- Back wall of the guard round a wire spool on a welding robot. The operator should see through it how the wire lies.
- Datum: the spool's axis, and the face of the steel bracket on which this part lies.
- Spool: 272 mm across, starting 14 mm from the face. Its hub stands on the bracket with a fixed foot, 90 mm across and 9 mm high; above that a collar, 108 mm across, turns.
- Bracket: M5 threads on a 132 mm circle at 35°, 60°, 215° and 240° from the horizontal.
- A curved wall of clear acrylic, 320 mm outside, 3 mm thick and 96 mm deep, is joined to this part's edge over 235°.
- Loads: its own weight, the wall's, and now and then a loose turn of wire. 0 to 45 °C.
- 200 a year.

The guard has to be clear, and its curved wall is acrylic, so the disc is acrylic as well: the two can be solvent-welded without screws or brackets. It is cut by laser from 3 mm sheet, with a smooth edge and no tool. The laser leaves stress in that edge, which would craze when the solvent touches it, so the disc is annealed at 80 °C for at least two hours and cooled slowly before the wall is welded on.

The disc is 320 mm across, flush with the outside of the wall, and stands 24 mm out past the spool. Being 3 mm thick, it leaves 11 mm to the spool and 6 mm to the hub's turning collar.

The hub must stand on steel, since acrylic would creep under its screws. A 92 mm hole in the middle lets the hub's 90 mm foot through to the bracket.

The four screw holes are 6.6 mm for M5. Acrylic grows by about 0.07 mm a metre and degree, over 0.3 mm more than steel across the 132 mm circle in 40 °C; with 0.8 mm of play round each screw it doesn't crack, as long as the screws are tightened only lightly and the disc can slide. The liquid thread-locker used on the robot's other screws would crack acrylic too, so these four need a dry nylon patch on their threads instead.

The model, in build123d:

```python
"""Guard disc."""

import math
from build123d import *

CENTRE = (0, 0)
FLOOR = Location()
LEAD_IN = 0.5
CLEARANCE = {3: 3.4, 4: 4.5, 5: 5.5, 6: 6.6, 8: 9, 10: 11, 12: 13.5}
O_RAMP = (2.5, 30)


def circle_of(diameter, count, start=0, about=CENTRE):
    angles = [math.radians(start + 360 * k / count) for k in range(count)]
    return [(about[0] + diameter / 2 * math.cos(a), about[1] + diameter / 2 * math.sin(a)) for a in angles]


GUARD_D = 320
GUARD_SHEET = 3
GUARD_SCREWS = circle_of(132, 2, 35) + circle_of(132, 2, 60)
HUB_FLANGE = (90, 9)


def point(axis, along, spot=CENTRE):
    u, v = spot
    return Vector({"X": (along, u, v), "Y": (u, along, v), "Z": (u, v, along)}[axis])


def level(axis, along):
    """The sketch plane across an axis."""
    return {"X": Plane.YZ.offset(along), "Y": Plane.XZ.offset(-along), "Z": Plane.XY.offset(along)}[axis]


def facing(axis, along, spot=CENTRE, sign=1, turn=0):
    """A place whose z points along the axis, or against it."""
    across = (0, 1, 0) if axis == "X" else (1, 0, 0)
    return Plane(point(axis, along, spot), across, point(axis, sign)).location * Rot(0, 0, turn)


def outline(corners):
    """A face from corners (u, v, radius)."""
    edges, ends = [], []
    for before, (u, v, *radius), after in zip(corners[-1:] + corners[:-1], corners, corners[1:] + corners[:1]):
        corner = Vector(u, v)
        back, on = (Vector(*before[:2]) - corner).normalized(), (Vector(*after[:2]) - corner).normalized()
        if radius and radius[0]:
            half = math.acos(back.dot(on)) / 2
            reach, bulge = radius[0] / math.tan(half), radius[0] / math.sin(half) - radius[0]
            ends.append((corner + back * reach, corner + on * reach))
            edges.append([Edge.make_three_point_arc(ends[-1][0], corner + (back + on).normalized() * bulge, ends[-1][1])])
        else:
            ends.append((corner, corner))
            edges.append([])
    lines = [Edge.make_line(a[1], b[0]) for a, b in zip(ends, ends[1:] + ends[:1])]
    face = Face(Wire([edge for arc, line in zip(edges, lines) for edge in (*arc, line)]))
    return face if face.normal_at().Z > 0 else -face


def corners_of(u0, u1, v0, v1, radius=0, grow=0):
    return [(u0 - grow, v0 - grow, radius), (u1 + grow, v0 - grow, radius), (u1 + grow, v1 + grow, radius), (u0 - grow, v1 + grow, radius)]


def extruded(axis, start, end, shape, edge=0):
    """A prism between two levels; edge rounds the rim at its end."""
    face = level(axis, start) * (outline(shape) if isinstance(shape, list) else shape.face())
    solid = Solid.extrude(face, point(axis, end - start))
    return solid.fillet(edge, solid.faces().sort_by(Axis((0, 0, 0), point(axis, end - start)))[-1].edges()) if edge else solid


def lead_of(cut):
    """Length and half angle of a seat's lead-in."""
    return O_RAMP if cut.kind == "ramp" else (LEAD_IN, 45)


def tap_drill(cut):
    """Diameter and full depth of the hole under a thread."""
    return round(cut.d - cut.pitch + 0.01, 1), abs(cut.floor - cut.top) + 2 * cut.pitch


def machine(cuts):
    tools = []
    for cut in cuts:
        inward = math.copysign(1, cut.floor - cut.top)
        if cut.kind in ("skim", "pad"):
            tools.append(extruded(cut.axis, cut.top - inward, cut.floor, corners_of(*cut.d)))
            continue
        r, depth, above = cut.d / 2, abs(cut.floor - cut.top), -0.5 * (cut.kind != "groove")
        if cut.kind == "tap":
            drill, deep = tap_drill(cut)
            profile = [(0, above), (r, above), (r, depth), (drill / 2, depth), (drill / 2, deep), (0, deep + 0.3 * drill)]
        elif cut.kind in ("seat", "ramp"):
            length, angle = lead_of(cut)
            mouth = r + length * math.tan(math.radians(angle))
            profile = [(0, above), (mouth, above), (mouth, 0), (r, length), (r, depth), (0, depth)]
        else:
            profile = [(0, above), (r, above), (r, depth), (0, depth + 0.6 * r * (cut.kind in ("drill", "ream")))]
        tool = Solid.revolve(Plane.XZ * outline(profile), 360, Axis.Z)
        tools += [(cut.place or FLOOR) * facing(cut.axis, cut.top, spot, inward) * tool for spot in cut.spots]
    batches = []
    for tool in tools:  # tools that don't meet are taken away together
        box = tool.bounding_box()
        batch = next((b for b in batches if not any(box.overlaps(other) for _, other in b)), None)
        batches.append([(tool, box)]) if batch is None else batch.append((tool, box))
    for batch in batches:
        add([tool for tool, _ in batch], mode=Mode.SUBTRACT)


def blank(shape, holes=(), windows=()):
    """holes: (diameter, spots); windows: outlines."""
    with BuildSketch() as flat:
        add(outline(shape) if isinstance(shape, list) else shape)
        for d, spots in holes:
            with Locations(*spots):
                Circle(d / 2, mode=Mode.SUBTRACT)
        for window in windows:
            add(outline(window), mode=Mode.SUBTRACT)
    return flat.sketch


def disc(d):
    return Face(Wire.make_circle(d / 2))


def guard_disc_blank():
    """The spool's hub seats on the steel bracket, through the hole in the middle."""
    return blank(disc(GUARD_D), [(HUB_FLANGE[0] + 2, [CENTRE]), (CLEARANCE[6], GUARD_SCREWS)])


flat = guard_disc_blank()
thick = GUARD_SHEET
cuts = ()

with BuildPart() as piece:
    extrude(flat, thick, dir=(0, 0, 1))
    machine(cuts)

result = piece.part
```
